When a syringe is slid into this pipette, its piston's head stands loose until two jaws close. Design a spring that steadies the head, pressing on its top with about 2 N.

Heights are from the axis of a 2.2 mm screw, depths from the front face of the piston holder. The screw clamps a steel rack to that face with the spring's root in between, in a seat 5.2 mm wide and 0.3 mm deep. The seat runs from 3.3 mm above the screw to the holder's lower edge, 5.5 mm below it.

The head is 7 mm across with a 3.2 mm hole in its top. In place, its axis is 8.2 mm deep and its top 17.9 mm below the screw. It arrives straight from the front and must lift the spring itself. The jaws leave 8 mm between them. Laboratory air. Yearly quantity: 10,000.

A light push over a long reach suits a bent strip. I use 301 spring steel, 0.3 mm thick, which lies flush in the seat, and 5 mm wide, which leaves 1.5 mm to each jaw. It is stamped and bent in a progressive die, with inside radii of 1.2 mm, four times the thickness.

Below the holder's edge the strip turns back by 30°, then flattens into a last leg about 28° from level. That leg slopes down toward the back, so the arriving head wedges under it and lifts it.

The tip ends 2.1 mm behind the head's axis, on the solid ring round the hole. Unloaded, it hangs about 0.5 mm lower than the head's top. I estimate 1.7 N from that, to be tested. The bending stress at the root is then 1.7 × 10.2 / (5 × 0.3² / 6), or 230 MPa, far below what this steel bears.

The screw's hole is 2.4 mm.

The part in build123d (millimetres):

```python
"""Piston leaf. The origin is on the screw's axis, in the middle of the strip's thickness, 0.15 mm behind the holder's front face; X points to the front, Z up."""

from build123d import *

RACK_HOLE_D = 2.4
STRIP = 0.3
STRIP_BEND_R = 1.2
LEAF_WIDTH, LEAF_PATH = 5, [(0, 3), (0, -6.2), (-5.6, -15.9), (-10.2, -18.3)]  # about the rack's screw


def strip_section(path, radius=STRIP_BEND_R):
    """The edge of a spring strip that is bent along a path."""
    with BuildLine(mode=Mode.PRIVATE) as middle:
        FilletPolyline(*path, radius=radius + STRIP / 2)
    sides = [middle.wire().offset_2d(STRIP / 2, side=side, closed=False) for side in (Side.LEFT, Side.RIGHT)]
    ends = [Edge.make_line(*(side.vertices().sort_by_distance(end)[0] for side in sides)) for end in (path[0], path[-1])]
    return Face(Wire([*sides[0].edges(), *sides[1].edges(), *ends]))


with BuildPart() as leaf:  # steadies the piston's head until the jaws close
    with BuildSketch(Plane.XZ):
        add(strip_section(LEAF_PATH))
    extrude(amount=LEAF_WIDTH / 2, both=True)
    Cylinder(RACK_HOLE_D / 2, 2, rotation=(0, 90, 0), mode=Mode.SUBTRACT)

result = leaf.part
```
